In a helicopter's main gearbox, this part carries the large bevel gear on the rotor mast and passes 340 Nm to it at 1,000 rpm, in hot oil. Measured down from the mast's shoulder, the seat is 39.97 mm in diameter and ends at a retaining ring 45 mm below, a 12 x 8 x 40 mm key is centred at 22.5 mm and stands 3 mm out of the mast, and shims of nominally 0.5 mm at both ends must be able to set the gear's height; the gear has a 56 mm bore, a web 8 mm thick whose underside lies at 37 mm, and eight 9 mm holes on a 74 mm circle. The case floor is 51 mm below the shoulder, and the yearly need is 30.

Two shims of 0.5 mm in a 45 mm space leave a hub 44 mm long, and moving shim from one end to the other sets the mesh. The part is turned from 42CrMo4 bar bought hardened and tempered, so no heat treatment distorts it afterwards.

A spigot of 55.98 mm centres the gear. Under the web lies a flange of 90 x 7.5 mm with eight M8 threads, and it ends 6.5 mm above the case floor. Eight screws at about 25 kN each hold 200 kN x 0.12 x 37 mm = 890 Nm by friction, so they aren't sheared by the 340 Nm.

The key bears 340 Nm / 20 mm = 17 kN on 3 x 28 mm, or 200 MPa, close to where aluminium 6061 yields. Over the keyway's corners 3.9 mm of wall is left.

The model, in FreeCAD:

```python
"""Crown hub. Z points up along the mast, whose shoulder lies at z = -7."""

import math
import FreeCAD as App
import Part
from FreeCAD import Vector

KEY_12 = (12, 8, 40, 5)
LEAD = 0.5  # in a profile: a corner with a lead-in chamfer
CROWN_PCD = 74
SHIM = 0.5  # nominal: the shims at both ends of the hub are picked to set the gear's height
CROWN_HUB_SPAN = (-52, -7)
CROWN_WEB = (36, 44)
CROWN_HUB_ENDS = (CROWN_HUB_SPAN[0] + SHIM, CROWN_HUB_SPAN[1] - SHIM)
CROWN_HUB = [
    (40, CROWN_HUB_ENDS[0], LEAD),
    (90, CROWN_HUB_ENDS[0], LEAD),
    (90, -CROWN_WEB[1], LEAD),
    (55.98, -CROWN_WEB[1], 0),
    (55.98, CROWN_HUB_ENDS[1], LEAD),
    (40, CROWN_HUB_ENDS[1], LEAD),
]


def section(profile):
    """Half the section of a turned piece, from its diameters and heights."""
    corners = [Vector(d / 2, 0, z) for d, z, lead in profile]
    points = []
    for k, corner in enumerate(corners):
        cut = profile[k][2]
        if cut == 0:
            points.append(corner)
            continue
        for neighbour in (corners[k - 1], corners[(k + 1) % len(corners)]):
            direction = (neighbour - corner).normalize()
            points.append(corner + direction * cut)
    return Part.Face(Part.makePolygon(points + [points[0]]))


def ring(pcd, count, z, start=0):
    angles = [math.radians(start + 360 * k / count) for k in range(count)]
    return [Vector(pcd / 2 * math.cos(a), pcd / 2 * math.sin(a), z) for a in angles]


def drill(places, d, depth):
    """Tools for the holes under the places."""
    return [Part.makeCylinder(d / 2, depth, place, Vector(0, 0, -1)) for place in places]


def key_top(shaft, key):
    return shaft / 2 - key[3] + key[1] + 0.3


def keyway(shaft, key, z0, z1):
    return Part.makeBox(key_top(shaft, key), key[0], z1 - z0, Vector(0, -key[0] / 2, z0))


CROWN_SCREWS = ring(CROWN_PCD, 8, -CROWN_WEB[0], 22.5)

hub = section(CROWN_HUB).revolve(Vector(0, 0, 0), Vector(0, 0, 1), 360)
hub = hub.cut(keyway(40, KEY_12, *CROWN_HUB_SPAN))
hub = hub.cut(drill(CROWN_SCREWS, 8, 20))

result = hub
Part.show(result)
```
